Carries a robot arm on its drive shaft, over a fixed pulley, and leads vacuum across. Datum: shaft axis, at the arm's ledge; 0° toward the elbow; mm.

- Shaft: 29.95 across, top at 1.5, 4 mm vacuum bore with an O-ring of 6 x 1.5 let in round its mouth. Six M4 threads on a 21 circle, from 30°. Three 4 mm dowels on a 22.5 circle at 60°, 180° and 300° stand 6 out; their positions stray radially.
- Arm: pocket of radius 53; M3 threads on a 97 circle at ±76°, ±90°, ±104°, ±142°, ±156°.
- Pulley rim and belt, radius 36 to 42.5, stand up to 3. The belt runs off straight toward the elbow, from 61° and from -83°.
- Lid at 10.
- A hose of 4 leaves toward 0° over the rim, on an M3 barb.
- Torque 54 N m; tilting moment about 18 N m.
- Must come off for service.
- 300 a year.

Only 10 mm of height is free and the pulley's rim takes the lower 3, so stiffness has to come from the material. The bridge is 9.5 mm thick with a groove 4 mm deep over rim and belt, which leaves 5.5 mm. 304 is 2.8 times as stiff as aluminium in that section.

Two legs, 38 mm wide, run square to the arm and carry its torque; two tails, 24 mm wide, reach back against its droop. All end at the pocket's radius, which centres the arm.

Each dowel takes 54 / (3 x 0.01125) = 1,600 N, or 127 MPa in shear. They stand in radial slots 4.03 mm wide, whose flanks take the torque wherever the dowels have strayed. The shaft's recess is 30.1 mm, loose, so it doesn't fight them.

A nose that reaches 33 mm from the axis holds the barb 6.5 mm up, so the hose passes over the rim. Two M3 threads take jacking screws to lift the bridge off. It is milled from plate.

The part in build123d (millimetres):

```python
"""Shoulder bridge. Takes torque and vacuum from the inner shaft, over the shoulder pulley, to the upper arm."""

import math
from build123d import *

SHAFT_PCD = 21
SHAFT_BORE = 4
SHAFT_DOWEL_PCD = 22.5
SHAFT_DOWEL_SLOT = (4.6, 4.03)  # radial, so that the dowels enter wherever their holes have strayed: length, width
SHOULDER_R = 55.5
GAP = 0.5
BRIDGE_TAIL_W = 24
BRIDGE_TAIL_ANGLE = 149
BRIDGE_SCREW_ANGLE = 14
BRIDGE_T = 9.5
BRIDGE_W = 38
BRIDGE_R = 53
BRIDGE_SEAT = 1.5
BRIDGE_PCD = 97
BRIDGE_PORT_Z = 6.5
BRIDGE_NOSE = (33, 14)  # holds the hose clear over the pulley's rim: length, width
BRIDGE_GROOVE = (70, 91, 4)  # for that rim and the belt: inner and outer diameter, depth
BRIDGE_PILOT_D = 30.1  # leaves the centring to the dowels
BRIDGE_JACK_ANGLES = (120, 240)  # two M3 screws here lift it off the shaft
BARB_TAP = (3, 4)  # M3, depth
PITCH = {2: 0.4, 2.5: 0.45, 3: 0.5, 4: 0.7, 5: 0.8, 6: 1, 8: 1.25}
CLEARANCE = {2: 2.4, 2.5: 2.9, 3: 3.4, 4: 4.5, 5: 5.5, 6: 6.6}
COUNTERBORE = {3: 6, 4: 8, 5: 10, 6: 11}
SINK = {3: 3.5, 4: 4.5, 5: 5.5}  # depth of the counterbore
POCKET_R = 6.5  # inside corners, for a cutter of 12
SLIP = 0.05  # off the diameter of a pilot
UP = (0, 0, 1)
RIGHT = (1, 0, 0)
STANDING, HANGING = (Align.CENTER, Align.CENTER, Align.MIN), (Align.CENTER, Align.CENTER, Align.MAX)
CUT, BOTH = Mode.SUBTRACT, (-1, 1)


def polar(r, angle):
    return r * math.cos(math.radians(angle)), r * math.sin(math.radians(angle))


def on_circle(pcd, angles, centre=(0, 0)):
    return [(centre[0] + x, centre[1] + y) for x, y in (polar(pcd / 2, a) for a in angles)]


def bolt_circle(pcd, count, start=0, centre=(0, 0)):
    return on_circle(pcd, [start + 360 * k / count for k in range(count)], centre)


def facing(way, *points):
    """Places on a face that looks along way."""
    return [Location(Plane(point, z_dir=way)) for point in points]


def level(z, points, way=UP):
    return facing(way, *[(x, y, z) for x, y in points])


def disc(d, z0, z1, at=(0, 0), mode=Mode.ADD):
    with Locations((*at, z0)):
        Cylinder(d / 2, z1 - z0, align=STANDING, mode=mode)


def prism(sketch, z0, z1, mode=Mode.ADD):
    extrude(Pos(0, 0, z0) * sketch, amount=z1 - z0, dir=UP, mode=mode)


def profile(*points):
    """Half section of a turned piece, as (radius, z)."""
    with BuildSketch(Plane.XZ) as section:
        Polygon(*points, align=None)
    return section.sketch


def drill(places, d, depth):
    with Locations(*places):
        Cylinder(d / 2, depth, align=HANGING, mode=CUT)


def counterbore(places, m, through, depth):
    drill(places, CLEARANCE[m], through)
    drill(places, COUNTERBORE[m], depth)


def countersink(places, m, through):
    drill(places, CLEARANCE[m], through)
    with Locations(*places):
        Cone(m / 2, 1.12 * m, 0.62 * m, align=HANGING, mode=CUT)


def dowel_slots(points):
    """Slots that point away from the axis; their flanks take the torque."""
    with BuildSketch() as slots:
        with Locations(*[Location((x, y), math.degrees(math.atan2(y, x))) for x, y in points]):
            SlotOverall(*SHAFT_DOWEL_SLOT)
    return slots.sketch


SHAFT_HOLES = bolt_circle(SHAFT_PCD, 6, 30)
SHAFT_DOWELS = bolt_circle(SHAFT_DOWEL_PCD, 3, 60)
BRIDGE_JACK_HOLES = on_circle(SHAFT_DOWEL_PCD, BRIDGE_JACK_ANGLES)
BRIDGE_HOLES = on_circle(BRIDGE_PCD, [side * (angle + BRIDGE_SCREW_ANGLE * k) for side in BOTH for angle, steps in ((90, (-1, 0, 1)), (BRIDGE_TAIL_ANGLE, (-0.5, 0.5))) for k in steps])


def groove(root_d, outer_d, z, width):
    revolve(profile((root_d / 2, z - width / 2), (outer_d / 2, z - width / 2), (outer_d / 2, z + width / 2), (root_d / 2, z + width / 2)), Axis.Z, mode=CUT)


def bridge_plan(r, play):
    """Two wide legs across the arm carry its torque, and two tails its droop."""
    with BuildSketch() as plan:
        Rectangle(BRIDGE_W + play, 2 * SHOULDER_R)
        for side in BOTH:
            Rectangle(SHOULDER_R, BRIDGE_TAIL_W + play, rotation=side * BRIDGE_TAIL_ANGLE, align=(Align.MIN, Align.CENTER))
        Circle(r, mode=Mode.INTERSECT)
        fillet(plan.vertices().sort_by_distance((0, 0, 0))[:3], POCKET_R)
        fillet(plan.vertices().sort_by_distance((0, 0, 0))[-8:], 4 - play)
        Rectangle(BRIDGE_NOSE[0], BRIDGE_NOSE[1] + play, align=(Align.MIN, Align.CENTER))
        fillet(plan.vertices().sort_by_distance((BRIDGE_W / 2, 0, 0))[:2], POCKET_R)
    return plan.sketch


BRIDGE_PORT = facing(RIGHT, (BRIDGE_NOSE[0], 0, BRIDGE_PORT_Z))

with BuildPart() as bridge:
    prism(bridge_plan(BRIDGE_R - SLIP / 2, 0), 0, BRIDGE_T)
    groove(*BRIDGE_GROOVE[:2], 0, 2 * BRIDGE_GROOVE[2])
    disc(BRIDGE_PILOT_D, 0, BRIDGE_SEAT, mode=CUT)
    disc(SHAFT_BORE, 0, BRIDGE_PORT_Z + GAP, mode=CUT)
    drill(BRIDGE_PORT, 3 - PITCH[3], BRIDGE_NOSE[0])
    drill(BRIDGE_PORT, *BARB_TAP)
    countersink(level(BRIDGE_T, SHAFT_HOLES), 4, BRIDGE_T)
    prism(dowel_slots(SHAFT_DOWELS), 0, BRIDGE_T, CUT)
    drill(level(BRIDGE_T, BRIDGE_JACK_HOLES), 3, BRIDGE_T)
    counterbore(level(BRIDGE_T, BRIDGE_HOLES), 3, BRIDGE_T, SINK[3])

result = bridge.part
```
